A gear reducer hangs by its feet beneath this plate, under the deck of a rail car; one is needed per car, 60 a year. The datum is the middle of the reducer's output shaft. The plate's underside lies 165 mm above it, with shims of about 2 mm between. Two feet, each 60 mm along the car and 340 mm across, are centred 120 mm toward the car's end and 215 mm toward its middle. Each takes two M20 bolts from below, 142 mm either side. An oil filler 28 mm in diameter rises 170 mm directly above the shaft and is serviced from above. The plate joins a cross beam's flange 245 mm toward the car's middle. Two upright webs, 15 mm thick and centred 85 mm either side of the datum, are welded along its top and tie it to that beam's web and to the deck. An emergency stop twists the reducer with 3,600 N m; reducer and motor weigh under 3 kN.

The twist acts between the two feet, 335 mm apart: 3,600 / 0.335 = 10.7 kN a foot, or 5.4 kN a bolt. That is light for M20. What matters is a flat, stiff face and threads that can be used again. The two webs give the stiffness: held by the beam's flange alone, a 20 mm plate would move 10,700 × 365³ / (3 × 210,000 × 253,000) = 3.3 mm at the outer foot in an emergency stop.

I choose 20 mm S235, which gives a full 20 mm of thread, so no nuts have to be held above. The plate is laser-cut and tapped after welding, because heat would spoil finished threads.

It is 410 × 380 mm. The width covers the 340 mm feet with 20 mm to spare on each side. One end stops at the beam's flange for a welded joint, and the other runs 15 mm past the outer foot. The inner foot reaches right to that joint, 215 + 30 = 245 mm, which leaves no room for a weld bead: the seam must be ground flush underneath, across the foot's 340 mm, before the reducer is bolted up. On a square edge that would grind most of the weld away, so this end has a 10 mm bevel along its lower edge, made after laser cutting and filled with weld from the underside. The seam is then 10 mm deep. That is enough, as the webs take the bending, and a foot's whole 10.7 kN would shear it with only 10,700 / (380 × 10) = 2.8 N/mm². The model is this plate before welding; the two webs are pieces of their own.

The filler stands 5 mm higher than the plate's underside, so the plate must be open there. A 160 × 120 mm window with 20 mm corners clears it and lets a hand and a funnel in from above.

CAD program (build123d, mm):

```python
"""Drive bed. The reducer hangs under it; the origin is over the middle of the output shaft."""

from build123d import *

AXLE_X = 1625
THICK = 20
SADDLE_BEAM_W = 360
SADDLE_X = 1200
REDUCER_FEET_X = (-120, 215)
REDUCER_BOLT_Y = 142
BED_FROM = -165
BED_W = 380
BED_WINDOW = (160, 120)
WELD_BEVEL = 10  # under the end at the beam's flange: the seam is ground flush there, for the reducer's inner foot
BOTH = (-1, 1)
BED_HOLES = [(x, k * REDUCER_BOLT_Y) for x in REDUCER_FEET_X for k in BOTH]

with BuildPart() as bed:
    with BuildSketch():
        with Locations((BED_FROM, 0)):
            Rectangle(AXLE_X - SADDLE_X - SADDLE_BEAM_W / 2 - BED_FROM, BED_W, align=(Align.MIN, Align.CENTER))
        RectangleRounded(*BED_WINDOW, 20, mode=Mode.SUBTRACT)
    extrude(amount=THICK)
    chamfer(bed.edges().group_by(Axis.X)[-1].sort_by(Axis.Z)[0], WELD_BEVEL)
    with Locations(*BED_HOLES):
        Hole(20 / 2)

result = bed.part
```
